Design the short crank that rocks a wooden automaton's seesaw: it turns with an 8 mm shaft that has a flat 0.9 mm deep, and holds a pin with a 4 mm shank, parallel to the shaft and 18 mm from its axis. Shaft and shank are beech, with a straight knurl 0.1 mm high where they are pressed in. Seen from the front with the flat facing down, the pin lies 123.4 degrees anticlockwise from the horizontal line to the right. A slotted arm sweeps past in front and needs a running gap of 0.4 mm, a spacer 15.5 mm across bears on the back, 4.4 mm behind that arm's rear face, and a ceiling lies 25.7 mm above the axis. With the seesaw held and the handle forced, the pin takes 41 N square to the crank, and more along it near the ends of the seesaw's stroke; 3,000 are made yearly, without glue or metal.

The slotted arm and the spacer leave 4 mm for this piece, so it is laser-cut from 4 mm plywood. The laser also places the two holes, and that sets the seesaw's stroke and timing.

The outline is two circles joined by tangents: 7 mm in radius round the shaft and 4.8 mm round the pin. The tip then turns at 22.8 mm and clears the ceiling by 2.9 mm. About 3 mm of wood is left round each hole.

In a jam, 41 N × 18 mm = 738 N mm reaches the hub. Across the bore, 14 mm wide and 4 mm thick, that gives about 7 MPa, which plywood bears easily. The flat alone would not hold: the torque bears on half of it, 2.5 mm long and 4 mm thick, at 738 / (4 × 2.5² / 2) = 59 MPa, which crushes plywood. So the shaft's knurl has to carry it: it bites round the other 20 mm of the bore, at 4 mm radius, and there the shear is 738 / (20 × 4 × 4) = 2.3 MPa, which the wood bears.

The shaft's bore is D-shaped, which fixes the pin's angle; with the knurl it drives without glue. The pin's hole is round. Both are 0.1 mm tight.

The part in CadQuery (millimetres):

```python
"""Crank web. Carries the pin that works the slotted arm"""

import math
import cadquery as cq

THICK = 4
GRIP = 0.1  # a pressed bore is this much smaller than its shaft
FLAT = 0.9  # depth of the driving flats
MODULE = 2
CAM_GEAR_Z = 19


def centres(*teeth):
    return MODULE * sum(teeth) / 2


def polar(r, degrees, about=(0, 0)):
    return about[0] + r * math.cos(math.radians(degrees)), about[1] + r * math.sin(math.radians(degrees))


def leg(hypotenuse, other):
    return math.sqrt(hypotenuse**2 - other**2)


def bearing_of(a, b):
    return math.degrees(math.atan2(b[1] - a[1], b[0] - a[0]))


LEFT_CAM, RIGHT_CAM = (-45.5, 46), (3, 46)
CAM_GAP = RIGHT_CAM[0] - LEFT_CAM[0]
IDLER = (LEFT_CAM[0] + CAM_GAP / 2, RIGHT_CAM[1] + leg(centres(CAM_GEAR_Z, CAM_GEAR_Z), CAM_GAP / 2))
PIVOT = (0, 145.5)
SEAT_D = 8
STUB_D = 4
TILT = 12.6
THROW = 18
REACH, SLOT_WAY = math.dist(PIVOT, IDLER), bearing_of(PIVOT, IDLER)
CRANK_PIN = polar(REACH * math.cos(math.radians(TILT)) - leg(THROW, REACH * math.sin(math.radians(TILT))), SLOT_WAY - TILT, PIVOT)
THROW_ANGLE = bearing_of(IDLER, CRANK_PIN)


def keyed_bore(d):
    """A D-shaped hole that is pressed onto a shaft's flat."""
    r = (d - GRIP) / 2
    chord = math.sqrt(r**2 - (r - FLAT) ** 2)
    return (
        cq.Workplane("XY")
        .moveTo(chord, FLAT - r)
        .threePointArc((0, r), (-chord, FLAT - r))
        .close()
    )


def lever(hub_r, end_r, length, angle):
    """Two circles and the tangents between them."""
    lean, end = math.degrees(math.acos((hub_r - end_r) / length)), polar(length, angle)
    return (
        cq.Workplane("XY")
        .moveTo(*polar(hub_r, angle + lean))
        .threePointArc(polar(hub_r, angle + 180), polar(hub_r, angle - lean))
        .lineTo(*polar(end_r, angle - lean, end))
        .threePointArc(polar(end_r, angle, end), polar(end_r, angle + lean, end))
        .close()
    )


pin_hole = cq.Workplane("XY").moveTo(*polar(THROW, THROW_ANGLE)).circle((STUB_D - GRIP) / 2)

web = (
    lever(7, 4.8, THROW, THROW_ANGLE)
    .extrude(THICK)
    .cut(keyed_bore(SEAT_D).extrude(THICK))
    .cut(pin_hole.extrude(THICK))
)

result = web
```
